- Two level rails, 124 mm apart, carry three pump engines on the back wall of a chemical console. This is the rail.
- The wall is 12 mm polypropylene and may be pocketed up to 5 deep.
- Datum: the middle engine's centre line, on the wall's inner face. The other engines stand 196 to either side.
- Each engine's 12 mm back plate must stand 20 off the wall. M6 × 25 screws come through it from the front, 71 either side of each engine's centre.
- Posts for bundles of air tubes screw in from the front at ±98 and ±294, with M12 studs 24 long.
- An engine full of liquid weighs about 10 kg (estimate), with its centre of mass some 60 in front of the rail.
- Acid fumes and possible leaks.
- 40 pieces a year.

The rail has to join a polypropylene wall without piercing it, so it is polypropylene too and can be hot-gas welded. It is routed from sheet and tapped.

One bar 620 × 40 mm serves all three engines, which keeps them in line. It is 25 thick: 5 sits in a pocket that fixes its place before welding, and 20 stands out to hold the plates off the wall. Corners of radius 6 match what a router leaves in the pocket.

The M6 screws get 25 − 12 = 13 mm of thread. An engine's 100 N, acting 60 out, pulls on the upper rail with 100 × 60 / 124 = 48 N, or 24 N a screw, which plastic threads carry easily.

The tube posts' 24 mm studs also fit within the 25. The bar runs 16 past the outermost posts.

The part in OpenSCAD (millimetres):

```openscad
// Engine rail. Its front face is z = 0, so the wall's inner face lies at z = -20; x = 0 is the middle engine's centre line.

$fn = 96;

M6 = 6;
M12 = 12;
LET_IN = 5;
LET_IN_R = 6;
ENGINE_PITCH = 196;
ENGINE_X = [for (k = [-1 : 1]) 413 + ENGINE_PITCH * k];
EAR_SCREWS = 142;
LANE_X = [for (k = [0 : 3]) ENGINE_X[0] + ENGINE_PITCH * (k - 0.5)];
RAIL = [LANE_X[0] - 16, LANE_X[3] + 16, -20, 20];
RAIL_T = 20;
thickness = RAIL_T + LET_IN;
eps = 0.01;

function mid(panel) = [(panel[0] + panel[1]) / 2, (panel[2] + panel[3]) / 2];
function span(panel) = [panel[1] - panel[0], panel[3] - panel[2]];

// A centred plate under z = 0.
module board(panel, thickness, radius) {
    translate([0, 0, -thickness])
        linear_extrude(thickness)
            offset(r = radius)
                square(span(panel) - 2 * [radius, radius], center = true);
}

// Holes through the plate. The places' x counts from the console's left side, with the middle engine at 413.
module drill(panel, places, d, depth) {
    for (place = places)
        translate(place - mid(panel))
            translate([0, 0, -depth - eps])
                cylinder(d = d, h = depth + 2 * eps);
}

difference() {
    board(RAIL, thickness, LET_IN_R);
    drill(RAIL, [for (x = ENGINE_X, side = [-1, 1]) [x + side * EAR_SCREWS / 2, 0]], M6, thickness);
    drill(RAIL, [for (x = LANE_X) [x, 0]], M12, thickness);
}
```
